Design the vertical shaft on which a walk-along truck's steering handle swivels. Measure down from the underside of the turntable that it carries.

- Turntable: 15.9 thick, bore 40; permanently joined to the shaft.
- Upper ball bearing: bore 35, from 8.4 to 22.4.
- Lower ball bearing: bore 25, from 140.4 to 152.4, kept on by a retaining ring under it.
- The bearings' housing ends at 157.4. From there an angle sensor's hub, bore 18, runs 28 further down.

Somebody shoving the handle puts 335 N m of bending into the shaft at the turntable. The handle's leads, one of 6 mm and two of 2.5, must pass down through the middle and turn with it, ±90°. It's a dry indoor truck, and we make 100 a year.

The shaft steps down from top to bottom, so everything slides on from below. It is turned from S355, which welds well to the turntable. Both bearing seats are cut in one set-up, so they run true to each other.

The worst section is just below the upper bearing, where the shaft is relieved to 33. The moment there is about 300 N m, and with a 12 mm bore the section modulus is 3,470 mm³: 87 MPa, a quarter of the yield.

The 12 mm bore passes the three leads. It is drilled from both ends, as the shaft is 202 long. Its two mouths are rounded by 1, as sharp edges would chafe the leads when the handle swivels.

At the top a 39.8 spigot enters the turntable, with a bevel for the weld. The 42.8 collar below it spaces the turntable 8.4 above the upper bearing. The relief lets that bearing pass easily until its seat. A ring groove lies under the lower bearing, and the 18 tail ends 2 beyond the sensor's hub.

The part in CadQuery (millimetres):

```python
"""Spindle. z points up from the floor; the turntable's underside, the brief's datum, is at TABLE_Z = 375.4."""

import cadquery as cq

T16 = 15.88
T25 = 25.4
DECK_TOP = 345
NOSE_TOP = DECK_TOP + T25
TABLE_Z = NOSE_TOP + 5
TABLE_TOP = TABLE_Z + T16
UPPER_BEARING, LOWER_BEARING, SWIVEL_SPREAD = (35, 62, 14), (25, 47, 12), 130  # 6007 and 6005: bore, outside, width
HOUSING_HEAD = (74, 22)
SPINDLE_SPIGOT = 40
SPINDLE_BORE = 12
SPINDLE_TAIL = 18
UPPER_BEARING_Z = DECK_TOP + HOUSING_HEAD[1] - UPPER_BEARING[2]
LOWER_BEARING_Z = UPPER_BEARING_Z - SWIVEL_SPREAD
HOUSING_FOOT = LOWER_BEARING_Z - 5
ANGLE_HUB_L = 28
SPINDLE_END = HOUSING_FOOT - ANGLE_HUB_L - 2

bore, tail, lower, upper, spigot = (d / 2 for d in (SPINDLE_BORE, SPINDLE_TAIL - 0.02, LOWER_BEARING[0] - 0.02, UPPER_BEARING[0] + 0.01, SPINDLE_SPIGOT - 0.2))
clip, step, shoulder = LOWER_BEARING_Z - 0.1, LOWER_BEARING_Z + LOWER_BEARING[2] + 1, UPPER_BEARING_Z + UPPER_BEARING[2]

profile = [
    (bore, SPINDLE_END), (tail - 0.5, SPINDLE_END), (tail, SPINDLE_END + 0.5), (tail, HOUSING_FOOT + 0.5),
    (lower - 0.8, HOUSING_FOOT + 0.5), (lower, HOUSING_FOOT + 1.3),
    (lower, clip - 1.3), (11.95, clip - 1.3), (11.95, clip), (lower, clip),
    (lower, step), (upper - 1, step + 15), (upper - 1, UPPER_BEARING_Z - 6), (upper, UPPER_BEARING_Z - 3),
    (upper, shoulder), (spigot + 1.5, shoulder), (spigot + 1.5, TABLE_Z), (spigot, TABLE_Z),
    (spigot, TABLE_TOP - 6), (spigot - 5, TABLE_TOP - 1), (bore, TABLE_TOP - 1),
]

result = (
    cq.Workplane("XZ")
    .polyline(profile)
    .close()
    .revolve(360, (0, 0, 0), (0, 1, 0))
    # both mouths of the bore are rounded, to spare the leads
    .edges(cq.selectors.RadiusNthSelector(0))
    .fillet(1)
)
```
